This slider carries a welding carriage's weaving head up and down by ±20 mm in a body 100 mm long between its end plates; 300 a year. Measured from the lead screw's axis at mid-stroke (x across, y out toward the head, z up), the body has a 60° dovetail way with its floor at y 2, 41.2 mm wide there and 32 mm at its mouth at y 10, with a 3 mm gib on the +x side; an M10 screw turns in a brass nut 18 mm wide, 20 mm long and reaching from y −8.2 to 9; and the head's clamp block, 21 mm thick with a 20 mm bore along y, rests at y 19 and is locked by an M8 stud from above at y 29.5. Torch and hose pull down with 30 N, 122 mm in front and 96 mm to the side, and the head must not slip off when the stud is slack.

A body 100 mm long and a 40 mm stroke leave 60 mm for the saddle, and it uses all of it, because length resists the torch's pull. The end plates then serve as its stops.

Dovetail and pin are milled from one piece of 6061, both flanks from one zero, so there is no joint to work loose. The fixed flank has 0.04 mm of play and the gib takes up the rest. A pocket 18.4 × 20.05 mm drives the nut lengthwise but lets it float sideways to find the screw.

The pin is 20 mm in diameter and 20 mm long. Hanging 96 mm to the side, the torch twists it with 30 × 0.096 = 2.9 N m, so the stud presses on a flat, 8.5 mm above the axis. The flat is the floor of a notch 10 mm long. Beyond it a lip 4.5 mm thick stands 1.5 mm proud, and a slack stud catches on it.

The part in CadQuery (millimetres):

```python
"""Height saddle."""

from math import radians, tan
import cadquery as cq

LEAD_IN = 0.5
HEIGHT_L = 100
STROKE = 20
WAY_HALF = 16
WAY_TOP = 10
WAY_FLOOR = 2
WAY_ANGLE = 30
SADDLE_L, SADDLE_NECK, SADDLE_TOP = HEIGHT_L - 2 * STROKE, 25, 19
GIB_T = 3
GIB_GAP = 0.2
SLIDE_NUT, NUT_POCKET, SCREW_WAY = (18, (-8.2, 9), 20), 9.3, 5.7
LEAD_D = 10
HEAD_PIN, HEAD_PIN_L, HEAD_PIN_FLAT, HEAD_PIN_NOTCH = 20, 20, 8.5, 10  # the lip beyond the notch keeps a slack head on
BLOCK_T = 21


def way_half(y):
    return WAY_HALF + (WAY_TOP - y) * tan(radians(WAY_ANGLE))


def saddle(gib_side):
    """The male dovetail, with a way for the screw and a pocket in which the nut finds the screw's axis."""

    def half(less):
        flank = [(way_half(y) - less, y) for y in (WAY_FLOOR + 1.3, WAY_TOP)]
        return [
            (flank[0][0], WAY_FLOOR + 0.03),
            *flank,
            (SADDLE_NECK / 2, WAY_TOP),
            (SADDLE_NECK / 2, SADDLE_TOP),
        ]

    points = [(gib_side * x, y) for x, y in half(GIB_GAP + GIB_T + 0.04)]
    points += [(-gib_side * x, y) for x, y in reversed(half(0.04))]
    screw_way = cq.Workplane("XY").box(LEAD_D + 1.5, SCREW_WAY, SADDLE_L, centered=(True, False, True))
    nut_pocket = (
        cq.Workplane("XZ")
        .rect(SLIDE_NUT[0] + 0.4, SLIDE_NUT[2] + 0.05)
        .extrude(-NUT_POCKET)
        .edges("|Y")
        .fillet(3.2)
    )
    return (
        cq.Workplane("XY")
        .workplane(offset=-SADDLE_L / 2)
        .polyline(points)
        .close()
        .extrude(SADDLE_L)
        .cut(screw_way)
        .cut(nut_pocket)
    )


head_pin = (
    cq.Workplane("XZ", origin=(0, SADDLE_TOP, 0))
    .circle((HEAD_PIN - 0.04) / 2)
    .extrude(-HEAD_PIN_L)
)
notch = (
    cq.Workplane("XY")
    .box(HEAD_PIN, HEAD_PIN_NOTCH, HEAD_PIN - HEAD_PIN_FLAT, centered=(True, True, False))
    .translate((0, SADDLE_TOP + BLOCK_T / 2, HEAD_PIN_FLAT))
)

result = (
    saddle(1)
    .union(head_pin)
    .cut(notch)
    .faces(">Y")
    .edges()
    .chamfer(LEAD_IN)
)
```
